In a spring balancer, three nested compression springs push on this piston, and a rod pulls it against them. Heights count along the rod from the inner spring's end, positive toward the rod. The springs measure 326, 244 and 178 mm outside, in wire of 38, 30 and 24 mm, and their ends must stand at -14, -8 and 0 mm. At full stroke they push with 49, 32 and 22 kN. The rod is 70 mm across, ends at +26 mm and has an M30 × 2 thread in its end. The housing bore is 332 mm; the piston must not touch it, since the rod is guided elsewhere. At rest a flat cover lies at -28 mm. The housing is vented, so some damp and dust get in. Yearly need: 300.

The springs need three seats at fixed heights and something to keep them centred. A stepped disk does both. Its steps stand 2 mm inside the outer and middle springs, and a hub 124 mm across stands 3 mm inside the inner one.

Ductile iron, sand-cast, gives the steps without machining, as spring ends do not need a finer seat. The disk is 322 mm across, 5 mm clear of the bore all round. It is 26 mm thick at the hub, where treating it as a plain cantilever gives about 130 MPa.

Only the centre is milled: a 70.06 mm seat for the rod, 8 mm deep, a 33 mm hole for an M30 screw, and a 48 mm pocket for its head. The pocket leaves 19 mm of iron under the head, and 103 kN shears that at 36 MPa. The head ends 3 mm below the rear face, so it cannot touch the cover. The disk has no vents. The air passes round the rim, where 3 mm stay free even beside the outer spring, some 3100 mm² in all. Six 16 mm holes on a 214 mm circle would add 1200 mm² at best, and the middle spring's end coil would cover most of them.

CAD program (CadQuery, mm):

```python
"""Piston."""

import cadquery as cq

SPRINGS = {"Middle": 244, "Inner": 178}  # mean diameters
PISTON_STEPS = {"Outer": 14, "Middle": 8}
SPRING_GAP = 3
ROD_D = 70
PISTON_HUB_R = 62
MIDDLE_R, INNER_R = (SPRINGS[which] / 2 + SPRING_GAP for which in ("Middle", "Inner"))
PISTON_D = 322
PISTON_T = 26
PISTON_HUB = 34
ROD_THREAD = 30
PISTON_SCREW_SEAT = 7
PISTON = [
    (0, -PISTON_T),
    (PISTON_D / 2, -PISTON_T),
    (PISTON_D / 2 - 0.5, -PISTON_STEPS["Outer"]),
    (MIDDLE_R - 2, -PISTON_STEPS["Outer"]),
    (MIDDLE_R - 2.5, -PISTON_STEPS["Middle"]),
    (INNER_R - 2, -PISTON_STEPS["Middle"]),
    (INNER_R - 2.5, 0),
    (PISTON_HUB_R, 0),
    (PISTON_HUB_R - 2, PISTON_HUB),
    (0, PISTON_HUB),
]  # as cast


def circles(*radii):
    """Picks the round edges of the given radii."""
    return lambda e: e.geomType() == "CIRCLE" and any(abs(e.radius() - r) < 0.01 for r in radii)


piece = (
    cq.Workplane("XZ")
    .polyline(PISTON)
    .close()
    .revolve(360, (0, 0), (0, 1))
    .edges().filter(circles(MIDDLE_R - 2, INNER_R - 2)).fillet(2)
    .edges().filter(circles(PISTON_HUB_R, PISTON_HUB_R - 2)).fillet(3)
)

# screw and rod
piece = (
    piece.faces(">Z").workplane(origin=(0, 0, PISTON_HUB))
    .cboreHole(ROD_THREAD + 3, ROD_D + 0.06, 8)
    .faces(">Z").edges().filter(circles(ROD_D / 2 + 0.03)).chamfer(0.5)
)

# screw's head
piece = (
    piece.faces("<Z").workplane(origin=(0, 0, -PISTON_T))
    .hole(48, PISTON_T + PISTON_SCREW_SEAT)
)

result = piece
```
